- Holds the left half of a touch monitor, 2.2 kg with its housing, on a robot's upright; a mirrored twin holds the right.
- Datum: upright's axis and floor; y runs to the back.
- Upright: its left face is at x -40, with M6 slot nuts at y 0, z 920 and 956. A 4 mm pin stands 4 mm out at y -7.8, z 938.
- Monitor: leans back 28 degrees, glass 344 × 262 mm with its centre at y -197, z 977. Its mounting face is 20 mm behind the glass, with M4 threads at x -50, 50 mm above and below centre along the lean.
- Load: 30 N square to the glass at any edge, all on one bracket.
- The monitor goes in from the front with its brackets on, through an opening x ±64, z 903 to 1,031.
- The monitor's lead and plug cross at y -100, z 950.
- 1,000 a year.

The load lies almost in the plane of the upright's side, so a flat cheek on edge carries it best. I cut it from 2 mm DC01 and bend one flange, 120 mm long, to the monitor's lean.

The worst push is at the glass's lower corner, 189 mm from the screws and 131 mm outside the cheek. There the monitor levers on the twin, 82 mm away, and puts more than the whole push on this bracket: 30 × 213 / 82 = 78 N. That makes at most 78 × 0.189 = 14.7 N m, plus 2.0 N m from half the monitor's weight. In the 61 mm neck before the screws that gives 16,700 / (2 × 61² / 6) = 13 MPa. The sheet could be thinner for strength; 2 mm keeps the screen from feeling loose.

The flange ends at x -60 and the cheek's lower edge at z 907, so both pass the opening. A fork, open to the back, slides onto the pin and stops there. The holes then face the slot nuts while both hands hold the monitor. A 48 mm hole passes the lead with its plug.

CAD program (build123d, mm):

```python
"""Left screen bracket."""

import math
from build123d import *

SIDES = (-1, 1)
UP, DOWN, FORE, AFT, LEFT, RIGHT = (Vector(v) for v in [(0, 0, 1), (0, 0, -1), (0, -1, 0), (0, 1, 0), (-1, 0, 0), (1, 0, 0)])


def corners(x, y):
    return [(sx * x, sy * y) for sy in SIDES for sx in SIDES]


CLEAR = {2.5: 2.9, 2.9: 3.4, 3: 3.4, 3.5: 3.9, 4: 4.5, 5: 5.5, 6: 6.6, 8: 9}
THIN = 2
SCREEN_AT = (0, -197, 977)
SCREEN_LEAN = 28
SCREEN_T = 20
VESA = corners(50, 50)  # VESA 100, M4
SCREEN = Plane(SCREEN_AT, x_dir=RIGHT, z_dir=(0, -math.cos(math.radians(SCREEN_LEAN)), math.sin(math.radians(SCREEN_LEAN))))
SPINE_W = 80
DOWEL = (4, 8)
DOWEL_HOLE = 4.1
DOWEL_Y = -7.8
SCREEN_BRACKET_Z = (920, 956)
FAR = 300


def rod(d, start, way, length, draft=0):
    """A cylinder from start along way; with draft it widens by so many degrees a side."""
    plane = Plane(start, z_dir=way)
    if not draft:
        return Solid.make_cylinder(d / 2, length, plane)
    return Solid.make_cone(d / 2, d / 2 + length * math.tan(math.radians(draft)), length, plane)


def rounded(*points):
    """The face inside corners (x, y) or (x, y, radius)."""
    ends, edges = [], []
    for before, here, after in zip(points[-1:] + points, points, points[1:] + points[:1]):
        corner = Vector(here[:2])
        if len(here) < 3:
            ends.append((corner, corner))
            continue
        back, on = (Vector(before[:2]) - corner).normalized(), (Vector(after[:2]) - corner).normalized()
        half = math.radians(back.get_angle(on)) / 2
        reach = here[2] / math.tan(half)
        ends.append((corner + back * reach, corner + on * reach))
        edges.append(Edge.make_three_point_arc(ends[-1][0], corner + (back + on).normalized() * here[2] * (1 / math.sin(half) - 1), ends[-1][1]))
    edges += [Edge.make_line(a[1], b[0]) for a, b in zip(ends, ends[1:] + ends[:1]) if (a[1] - b[0]).length > 1e-6]
    face = Face(Wire(edges))
    return face if face.normal_at().Z > 0 else -face


def symmetric(*half):
    """The face whose right half has these corners."""
    return rounded(*half, *[(-p[0], *p[1:]) for p in reversed(half)])


def prism(face, plane=Plane.XZ, start=0, end=FAR):
    """The face laid on the plane and drawn along its normal; by default from the middle of the robot forward."""
    return Solid.extrude(plane.offset(start) * face, plane.z_dir * (end - start))


def bend(plane, start, end, angle, t):
    """A sheet's bend of inner radius t, and the plane of the leg beyond it. The sheet lies above the plane, left of start to end."""
    a, b, normal = plane.from_local_coords(start), plane.from_local_coords(end), plane.z_dir
    along = (b - a).normalized()
    axis = Axis(a + normal * 2 * t, -along) if angle > 0 else Axis(a - normal * t, along)
    arc = Solid.revolve(Face(Wire.make_polygon([a, b, b + normal * t, a + normal * t])), abs(angle), axis)
    spot = [Vertex(p).rotate(axis, abs(angle)).center() for p in ((a + b) / 2, (a + b) / 2 + normal)]
    return arc, Plane(spot[0], x_dir=-along, z_dir=spot[1] - spot[0])


def flange(plane, start, end, angle, t, leg):
    """A bend with its leg: a length, or an outline whose y runs away from the bend."""
    arc, beyond = bend(plane, start, end, angle, t)
    half = math.dist(start, end) / 2
    return [arc, prism(leg if isinstance(leg, Face) else symmetric((half, 0), (half, leg, 3)), beyond, 0, t)]


def pierce(spots, d):
    """Round holes in the sketch that is open."""
    with Locations(*spots):
        Circle(d / 2, mode=Mode.SUBTRACT)


SCREEN_DOWEL_Z = sum(SCREEN_BRACKET_Z) / 2


def make_right_screen_bracket():
    """Screwed to the screen first, then slid into the chest until its fork stops on a pin, and screwed to the spine's side."""
    back, low, high, cheek = 14, SCREEN_BRACKET_Z[0] - 13, SCREEN_BRACKET_Z[1] + 12, Plane.YZ.offset(SPINE_W / 2)
    top, bottom = (tuple(SCREEN.from_local_coords((0, s * (VESA[-1][1] + 10), -SCREEN_T - 2 * THIN)))[1:] for s in (1, -1))
    with BuildPart() as part:
        with BuildSketch(cheek):
            add(rounded((back, low, 4), (back, high, 4), (-32, high, 10), top, bottom, (-120, low, 10)))
            pierce([(0, z) for z in SCREEN_BRACKET_Z], CLEAR[6])
            pierce([(-100, 950)], 48)
            with Locations(Location((0, SCREEN_DOWEL_Z), -90)):
                add(symmetric((DOWEL_HOLE / 2, DOWEL_Y - DOWEL[0] / 2, 1), (DOWEL_HOLE / 2, back - 6), (5, back)), mode=Mode.SUBTRACT)
        extrude(amount=THIN)
        add(flange(cheek, top, bottom, 90, THIN, 16))
        add([rod(CLEAR[4], SCREEN.from_local_coords((u, v, -SCREEN_T)), -SCREEN.z_dir, THIN) for u, v in VESA], mode=Mode.SUBTRACT)
    return part.part


with BuildPart() as part:
    mirror(make_right_screen_bracket(), about=Plane.YZ)

result = part.part
```
